Carries one end of a toy cart's free-turning axle under its deck.

- Datum: the deck's underside, at its front edge.
- Axle: 2 mm steel, running across, 3.5 aft and 3.1 below the datum. Pushed by hand, so speed is low.
- Deck: 2.5 thick, with a slot 3.1 long and 2.6 wide centred 12 aft. A 2 mm screw comes down 7.4 aft and reaches 4.5 below the deck.
- Wheel hub: its end runs 1.75 outboard of the slot's middle plane.
- A battery holder begins 14 aft.
- Load: about 2 N upward from the wheel, and 10 N fore and aft if the cart is pushed against a stop.
- Dry rooms; no oil.
- 40,000 pieces a year, two to a cart.

With 2 N and hand speed, a hole in wood is bearing enough, so the bracket is one laser-cut piece of 2.5 plywood, 13.5 long and 7.5 deep. It ends 0.5 short of the battery holder. Its thickness leaves 0.5 of end play to the wheel's hub.

The axle hole is 2.5, half a millimetre over the rod, so that two brackets slightly out of line don't bind it. It keeps 2.25 of wood in front, 1.85 above, 3.15 below and 1.9 behind, before the screw's slit. A 10 N push aft on that last wall shears 2 × 1.9 × 2.5 = 9.5 mm²: 1.1 MPa.

One tab, 3 wide, at the rear end stops the bracket turning about its single screw. The screw cuts its thread in the sides of a slit 1.5 × 5.2, which leaves 2.3 of wood below it. The lower corners are rounded to R2.

CAD program (CadQuery, mm):

```python
"""Axle bracket."""

import cadquery as cq

PLY = 2.5
SLIT_W, SLIT_H = 1.5, 5.2  # the screw cuts its thread into the sides of this slit
BRACKET_L = 13.5
BRACKET_H = 7.5
BRACKET_R = 2
BRACKET_SCREW_X, BRACKET_TAB_X, BRACKET_TAB = 7.4, 12, 3
AXLE_X = 3.5
AXLE_Z = -5.6  # from the deck's top face; the sketch's y = 0 is its underside
AXLE_HOLE = 2.5

bracket = (
    cq.Workplane("XY")
    .center(BRACKET_L / 2, -BRACKET_H / 2)
    .rect(BRACKET_L, BRACKET_H)
    .extrude(PLY)
    .edges("|Z")
    .edges("<Y")
    .fillet(BRACKET_R)
)
tab = cq.Workplane("XY").center(BRACKET_TAB_X, PLY / 2).rect(BRACKET_TAB, PLY).extrude(PLY)
slit = cq.Workplane("XY").center(BRACKET_SCREW_X, -SLIT_H / 2).rect(SLIT_W, SLIT_H).extrude(PLY)
axle_hole = cq.Workplane("XY").center(AXLE_X, AXLE_Z + PLY).circle(AXLE_HOLE / 2).extrude(PLY)

result = bracket.union(tab).cut(slit).cut(axle_hole)
```
